- Job: the glowing blue panel on top of a toy robot's head, lit from inside by one small LED. It should sparkle rather than show a bright dot.
- Datum is the head's centre: x left, y rearward, z up.
- Window in the head: 41.9 mm wide, from y −19.65 to 27.15. The head splits into front and rear halves at y 0, and the front half goes on last.
- Along both sides of the window, from |x| 21.6 outward, a shelf runs fore and aft under the shell. The shell is 1.1 mm thick there: its outside is recessed 0.5 mm into the head's form, and its inside lies 1.6 mm deep. About 1.6 mm is free above the shelf.
- Under each end of the window is a lip 30 mm long and 2 mm wide, arched at 70 mm radius. Its top is at z 32.5 in front and 26.6 at the rear.
- Load: a 100 N push from above, anywhere.
- No fastener may show. 200,000 a year.

Light has to pass and a 100 N push has to be borne, so this is a 2.6 mm panel of clear blue ABS, injection moulded. It follows the head's form 0.7 mm outside it, so its ends stand 1.2 mm proud of the recessed shell, and it rises a further 1.3 mm in the middle, which stiffens it as a shallow dome.

The outside is smooth. Inside is a field of pyramids at 4 mm pitch and 0.5 mm high, which scatters the single LED. They are cut into the thickness, and 1.85 mm remains at the deepest point. Their valleys are sharp, so the 100 N push needs a test.

Two side tabs, 16 mm long and 1.3 mm thick, reach out to x ±24.5. They slide along the shelves from the front and are trapped when the head closes, with no screw or glue. The tabs hold the lens down, and the window's edges keep it in place. A push at either end goes to the lips under it, and one near a side goes partly through the tabs to the shelves.

The model, in CadQuery:

```python
"""Crown lens."""

import math
import cadquery as cq

DRAFT = 1.0
WALL = 1.6
STEP = 0.5
FAR = 45  # a height above the whole lens
FRONT, REAR = 1, -1
LENS_RIM = 1.4
FACET_PITCH, FACET_TIP, FACET_ROOT = 4.0, 0.25, 0.75  # tips and roots lie so deep in the inner face
CROWN_W, CROWN_FRONT, CROWN_REAR, CROWN_R = 41.6, 19.5, 27, 3
CROWN_OUT, CROWN_RISE, CROWN_T = -0.7, 1.3, 2.6
CROWN_TAB_L, CROWN_TAB_X, CROWN_TAB_T = 16, 24.5, 1.3
CROWN_L, CROWN_Y = CROWN_FRONT + CROWN_REAR, (CROWN_REAR - CROWN_FRONT) / 2  # in plan, Y rearward
HEAD_ROWS = [(0, -39.5, 40.3, 36, 37, 1), (20, -37.6, 38.4, 35, 35, 1), (35, -33.2, 33.6, 31.3, 30.2, 0.9), (43, -28.2, 28.6, 26.7, 25.6, 0.6), (48, -23.3, 23.3, 22.8, 22.8, 0.1)]
HEAD_FULL = {FRONT: (2.7, 2.5, 2.2, 2.2), REAR: (2.5, 2.4, 2.5, 2.4)}
FINE_ROWS = {}  # the head's close rows by inset, each worked out once


def slope(degrees):
    return math.tan(math.radians(degrees))


def polar(radius, degrees, at=(0, 0)):
    return at[0] + radius * math.cos(math.radians(degrees)), at[1] + radius * math.sin(math.radians(degrees))


def between(rows, k, t):
    """The row at the share t of the way from row k to the next, on curves that pass through all rows and never overshoot."""
    steps = [math.hypot(b[0] - a[0], max(abs(v - u) for u, v in zip(a[1:5], b[1:5]))) for a, b in zip(rows, rows[1:])]
    rates = [[(v - u) / h for u, v in zip(a, b)] for a, b, h in zip(rows, rows[1:], steps)]
    slopes = [rates[0], *([2 * p * q / (p + q) if p * q > 0 else 0 for p, q in zip(a, b)] for a, b in zip(rates, rates[1:])), rates[-1]]
    return [(1 + 2 * t) * (1 - t) ** 2 * a + t * (1 - t) ** 2 * steps[k] * p + t * t * (3 - 2 * t) * b + t * t * (t - 1) * steps[k] * q
            for a, b, p, q in zip(rows[k], rows[k + 1], slopes[k], slopes[k + 1])]


def blend(rows, keys, key):
    """The row at a key, on the straight line between its neighbours."""
    k = min(max(sum(place <= key for place in keys) - 1, 0), len(rows) - 2)
    return [u + (v - u) * (key - keys[k]) / (keys[k + 1] - keys[k]) for u, v in zip(rows[k], rows[k + 1])]


def fine_rows(inset):
    """Close rows of the head, drawn in by inset square to its skin, and their places."""
    if inset in FINE_ROWS:
        return FINE_ROWS[inset]
    given = [(-x, *rest) for x, *rest in HEAD_ROWS[:0:-1]] + HEAD_ROWS
    rows = [between(given, k, i / 16) for k in range(len(given) - 1) for i in range(16)] + [given[-1]]
    places, pick = [row[0] for row in rows], min if inset > 0 else max
    moved = [t + inset * (1 - 2 * (t - places[0]) / (places[-1] - places[0])) for t in places]

    def drawn_in(t):
        ball = [(blend(rows, places, t + along), across) for across, along in (polar(inset, a) for a in range(-90, 91, 5))]
        return [t, *(way * pick(way * row[i] - across for row, across in ball) for i, way in ((1, -1), (2, 1), (3, 1), (4, 1))), blend(rows, places, t)[5]]

    FINE_ROWS[inset] = [drawn_in(t) for t in moved], moved
    return FINE_ROWS[inset]


def section(side, inset, t):
    """The head at the place t: its middle, half width, depth, reach past the parting, tilt for draft, and powers."""
    rows, places = fine_rows(inset)
    _, low, high, *depths, share = blend(rows, places, t)
    tilt = slope(DRAFT) * (1 - 2 * (t - places[0]) / (places[-1] - places[0]))
    return (high + low) / 2, (high - low) / 2, depths[side > 0], 0.6 + 0.1 * inset, tilt, [2 + (n - 2) * share for n in HEAD_FULL[side]]


def crest(inset, x, z):
    """The height of the top of the head over (x, z). The head's form has axes of its own: Y up and Z forward."""
    side, v = FRONT if z > 0 else REAR, abs(z)
    tilt = section(side, inset, x)[4]
    middle, half, deep, past, _, (_, _, p, q) = section(side, inset, x - tilt * v)
    return middle + (half - slope(DRAFT) * v) * (1 - ((v + past) / (deep + past)) ** q) ** (1 / p)


def outline(width, grow):
    """The crown's outline in plan, about its own middle, moved outward by grow."""
    return cq.Sketch().rect(width + 2 * grow, CROWN_L + 2 * grow).vertices().fillet(CROWN_R + grow)


def crown_height(under, x, y):
    """The crown follows the head and rises toward its middle."""
    along = (2 * y + CROWN_FRONT - CROWN_REAR) / (CROWN_FRONT + CROWN_REAR)
    return crest(CROWN_OUT + under, x, -y) + CROWN_RISE * (1 - along ** 2)


def crown_mound(under):
    """All that lies so far under the crown's face, with Z up."""
    across, along = [CROWN_W * k / 7 for k in range(-4, 5, 2)], [-CROWN_FRONT - 1 + (CROWN_FRONT + CROWN_REAR + 2) * k / 6 for k in range(7)]
    top = cq.Face.makeSplineApprox([[cq.Vector(x, y, crown_height(under, x, y)) for x in across] for y in along], tol=0.02, minDeg=3, maxDeg=5)
    return cq.Workplane(obj=cq.Solid.extrudeLinear(top, cq.Vector(0, 0, -20)))


def facets():
    """The room under the pyramids of the lens."""
    width, step, floor = CROWN_W - 0.6, FACET_PITCH / 2, -9  # clear of the legs
    reach_x = width / 2 - LENS_RIM
    front, rear = LENS_RIM - CROWN_FRONT, CROWN_REAR - LENS_RIM
    columns = range(math.floor(-reach_x / step - 0.1), math.ceil(reach_x / step + 0.1) + 1)
    lines = range(math.floor(front / step - 0.1), math.ceil(rear / step + 0.1) + 1)
    node = {}
    for i in columns:
        for j in lines:
            deep = FACET_TIP if (i + j) % 2 else FACET_ROOT
            node[i, j] = (i * step, j * step, crown_height(CROWN_T - deep, i * step, j * step))
    polygons = []
    for i in columns[:-1]:
        for j in lines[:-1]:
            ring = [node[i, j], node[i + 1, j], node[i + 1, j + 1], node[i, j + 1]]
            a, b, c, d = ring[1:] + ring[:1] if (i + j) % 2 else ring
            polygons += [[a, b, c], [a, c, d]]
    rims = [[node[i, j] for i in columns] for j in (lines[0], lines[-1])] + [[node[i, j] for j in lines] for i in (columns[0], columns[-1])]
    polygons += [[*rim, (*rim[-1][:2], floor), (*rim[0][:2], floor)] for rim in rims]
    polygons.append([(*point[:2], floor) for point in (rims[0][0], rims[0][-1], rims[1][-1], rims[1][0])])
    faces = [cq.Face.makeFromWires(cq.Wire.makePolygon([cq.Vector(*point) for point in points], close=True)) for points in polygons]
    field = cq.Workplane(obj=cq.Solid.makeSolid(cq.Shell.makeShell(faces)))
    inside = (
        cq.Workplane("XY", origin=(0, CROWN_Y, floor + 1))
        .placeSketch(outline(width, -LENS_RIM))
        .extrude(FAR + 5 - floor - 1)
    )
    return field.intersect(inside)


CROWN_TAB_TOP = round(crest(WALL, CROWN_TAB_X, CROWN_TAB_L / 2) - 0.1, 2)
tab_z = CROWN_TAB_TOP - CROWN_TAB_T

rise = FAR - 22
block = (
    cq.Workplane("XY", origin=(0, CROWN_Y, 22))
    .placeSketch(
        outline(CROWN_W, 0.08),
        outline(CROWN_W, 0.08 - rise * slope(DRAFT * 0.6)).moved(cq.Location(cq.Vector(0, 0, rise))),
    )
    .loft(ruled=True)
)

tab = (
    cq.Workplane("XY", origin=(CROWN_W / 2 - 1.2, 0, tab_z))
    .box(CROWN_TAB_X - CROWN_W / 2 + 1.2, CROWN_TAB_L, CROWN_TAB_T, centered=(False, True, False))
    .edges("|Z")
    .fillet(0.5)
)
leg = (
    cq.Workplane("XY", origin=(CROWN_W / 2 - 0.6, 0, tab_z))
    .rect(1.4, CROWN_TAB_L + 0.2)
    .workplane(offset=crest(-STEP, CROWN_W / 2, CROWN_TAB_L / 2) - tab_z)
    .center(-0.15, 0)
    .rect(1.4, CROWN_TAB_L + 0.4)
    .loft(ruled=True)
)

crown = (
    crown_mound(0)
    .intersect(block)
    .cut(crown_mound(CROWN_T))
    .union(leg)
    .union(leg.mirror("YZ"))
    .union(tab)
    .union(tab.mirror("YZ"))
    .cut(facets(), clean=False)
)

result = crown
```
